This hub ties a holding brake's disc to a servo motor's shaft. Positions run rearward from the mounting face.

On the shaft it sits on a 22.02 seat, against a shoulder at 118; a retaining ring's groove begins at 135. A key 6 wide and 14 long stands 13.5 from the axis at its top.

The disc has a square hole, 32 across flats with corners of 5 radius, from 126.25 to 136.45. The disc comes on from the rear with the closed brake and must find the hub easily. It then has to slide along by a quarter of a millimetre whenever the brake opens.

The brake holds 13.3 N m in either direction, on a standing shaft. There should be no play between hub and shaft, and about half a degree at most in the square. Dry, warm surroundings; 5,000 a year.

A square outside and a keyed bore would take several cuts from bar. At 5,000 a year I press and sinter the hub in steel and grind only the bore.

The square is 31.9 across flats. The 0.1 of play lets the disc slide and amounts to about half a degree at the shaft.

One corner of the square lies over the keyway. There the wall above the key is 6.7; over a flat it would be only 2.1.

The keyway stays as sintered, 6.2 wide. The bore, ground to 22.00, is a 0.02 press fit that takes the torque without backlash, with the key as a positive stop behind it.

The hub fills the 17 between shoulder and ring groove. Its rear end has a 1 mm bevel round the square, where the disc comes on, with a small land left for the punch.

The model, in build123d:

```python
"""Brake hub. Z runs rearward from its front face, which lies 118 behind the mounting face."""

from build123d import *

LEAD_IN = 0.5
SHEETS = 128
SHEET_T = 0.5
STACK_Z = 47
STACK = SHEETS * SHEET_T
STACK_MID = STACK_Z + STACK / 2
CORE_BORE = 25
ROTOR_KEY, ROTOR_KEY_DEPTH = (8, 7, 56), 4  # DIN 6885 A
HUB_KEY, HUB_KEY_DEPTH, KEY_TOP_PLAY = (6, 6, 14), 3.5, 0.3  # DIN 6885 A
KEY_SIDE_PLAY = 0.1  # the hubs' keyways stay as sintered, wider than DIN 6885 D10; their press fits take the torque without backlash
BRAKE_HUB_W, BRAKE_HUB_CORNER, BRAKE_HUB_BORE, BRAKE_HUB_L, BRAKE_HUB_Z = 32, 5, 22, 17, 118
BRAKE_HUB_PLAY = 0.1  # half a degree at the shaft
KEYWAYS = [(ROTOR_KEY, CORE_BORE / 2 - ROTOR_KEY_DEPTH, STACK_MID),  # key, floor, middle
           (HUB_KEY, BRAKE_HUB_BORE / 2 - HUB_KEY_DEPTH, BRAKE_HUB_Z + BRAKE_HUB_L / 2)]


def half_section(*points):
    """Points (radius, z), as a sketch to revolve about Z."""
    with BuildSketch(Plane.XZ) as section:
        with BuildLine():
            Polyline(*points, close=True)
        make_face()
    return section.sketch


def keyed_outline(bore, keyway):
    """A bore with a DIN 6885 keyway toward +Y."""
    (width, height, _), floor, _ = keyway
    with BuildSketch() as outline:
        Circle(bore / 2)
        RectangleRounded(width + 2 * KEY_SIDE_PLAY, floor + height + KEY_TOP_PLAY, 0.3, align=(Align.CENTER, Align.MIN))
    return outline.sketch


def keyed_bore(bore, length, keyway, stock):
    """The same with a lead-in at each end; stock is what the bore keeps for grinding."""
    r, c = bore / 2, LEAD_IN
    with BuildPart() as tool:
        extrude(keyed_outline(bore - 2 * stock, keyway), length)
        for end, inward in ((0, c), (length, length - c)):
            revolve(half_section((0, end), (r + c, end), (r + 0.1, inward), (0, inward)), Axis.Z)
    return tool.part


def hub_outline(play=0):
    """A corner of the square lies over the keyway."""
    with BuildSketch() as outline:
        RectangleRounded(BRAKE_HUB_W - play, BRAKE_HUB_W - play, BRAKE_HUB_CORNER, rotation=45)
    return outline.sketch


stock = 0

with BuildPart() as hub:
    extrude(hub_outline(BRAKE_HUB_PLAY), BRAKE_HUB_L - 1)
    extrude(Pos(Z=BRAKE_HUB_L - 1) * hub_outline(BRAKE_HUB_PLAY + 0.3), 1, taper=45)  # lead-in, with a land for the punch
    add(keyed_bore(BRAKE_HUB_BORE, BRAKE_HUB_L, KEYWAYS[1], stock), mode=Mode.SUBTRACT)

result = hub.part
```
